After a fault trip, a sprung plunger in a circuit breaker has to be pushed back onto its magnet. This lever does it, driven by the pole shaft as the contacts open.

Positions are (rearward, up) in mm from its pivot, a fixed 8 mm pin:

- Room along the pin: 6.2 mm between two sleeves.
- Pole shaft at (20, −20). Its lobe reaches 19 mm from the shaft's axis, and with the contacts open it points forward, 16° above level. It turns away when they close.
- Plunger: a 4 mm upright pin, 27 mm in front of the pivot, with its axis 5.2 mm left of the lever's middle. It carries a soft pad of 9 mm diameter, whose underside is at height 13.6 when the plunger is home and 7 mm lower when fired.
- The plunger must always get home, so the pad may be squeezed by up to 1 mm.
- The plunger's spring pushes down with 31 N.

Quantity: 1,500 a year. Conditions: −20 to 60 °C, 10,000 operations.

The lobe and the pad lie in different directions from the pivot, so the lever is a bell crank: one short arm down to the lobe and one long arm forward under the pad. Both arms lie in one plane, and I laser-cut the lever from 6 mm S355 and blacken it. That thickness fills the 6.2 mm between the sleeves with 0.1 mm of play on each side.

The lower arm is 14 mm long and ends in a 3 mm radius that rides on the lobe. The forward tip has the same radius. With the contacts open its top stands at 14.5 mm, 0.9 mm above the pad's home position. The pad gives by that much, so smaller errors don't leave the plunger short of its magnet.

The lever passes 0.2 mm beside the plunger's pin and still catches 2.3 mm of the pad.

Strength decides little: before the pad's squeeze, 31 × 27 N mm on the hub's 223 mm³ is about 4 MPa.

The part in CadQuery (millimetres):

```python
"""Reset lever."""

from math import acos, atan2, cos, degrees, dist, radians, sin
import cadquery as cq


def polar(centre, radius, angle):
    return (centre[0] + radius * cos(radians(angle)), centre[1] + radius * sin(radians(angle)))


def heading(a, b):
    return degrees(atan2(b[1] - a[1], b[0] - a[0]))


def elbow(a, first, b, second, hand):
    """Where two links from a and b meet; hand 1 lies left of the line a-b."""
    gap = dist(a, b)
    return polar(a, first, heading(a, b) + hand * degrees(acos((first**2 + gap**2 - second**2) / (2 * first * gap))))


PLAY = 0.1
PIN_D = 8
POLE_SHAFT = (90, 232)
LINK_T = 6
LOBE_OFFSET = 8
LOBE_R = 11
LINK_R = 8
OPEN_PAWL = (70, 252)
OPEN_LATCH = (25, 247)
LATCH_TAIL = 18
RESET_TIP = (OPEN_LATCH[0] + LATCH_TAIL, 263.5)
RESET_R = 3
RESET_NOSE = elbow(OPEN_PAWL, 14, POLE_SHAFT, LOBE_OFFSET + LOBE_R + RESET_R, -1)


def arm(plane, a, ra, b, rb):
    """Two round ends and their tangents."""
    way, spread = heading(a, b), degrees(acos((ra - rb) / dist(a, b)))
    a0, b0, b1, a1 = polar(a, ra, way - spread), polar(b, rb, way - spread), polar(b, rb, way + spread), polar(a, ra, way + spread)
    return (
        plane.moveTo(*a0)
        .lineTo(*b0)
        .threePointArc(polar(b, rb, way), b1)
        .lineTo(*a1)
        .threePointArc(polar(a, -ra, way), a0)
        .close()
    )


def make_reset_lever():
    """As the poles open, a lobe on their shaft swings it, and its tip lifts a fired plunger back onto its pole."""
    side = cq.Workplane("YZ", origin=(0, -OPEN_PAWL[0], -OPEN_PAWL[1]))
    lever = side.moveTo(*OPEN_PAWL).circle(LINK_R).extrude(LINK_T / 2, both=True)
    for end in (RESET_TIP, RESET_NOSE):
        lever = lever.union(arm(side, OPEN_PAWL, LINK_T, end, RESET_R).extrude(LINK_T / 2, both=True))
    bore = side.moveTo(*OPEN_PAWL).circle((PIN_D + PLAY) / 2).extrude(LINK_T, both=True)
    return lever.cut(bore)


result = make_reset_lever()
```
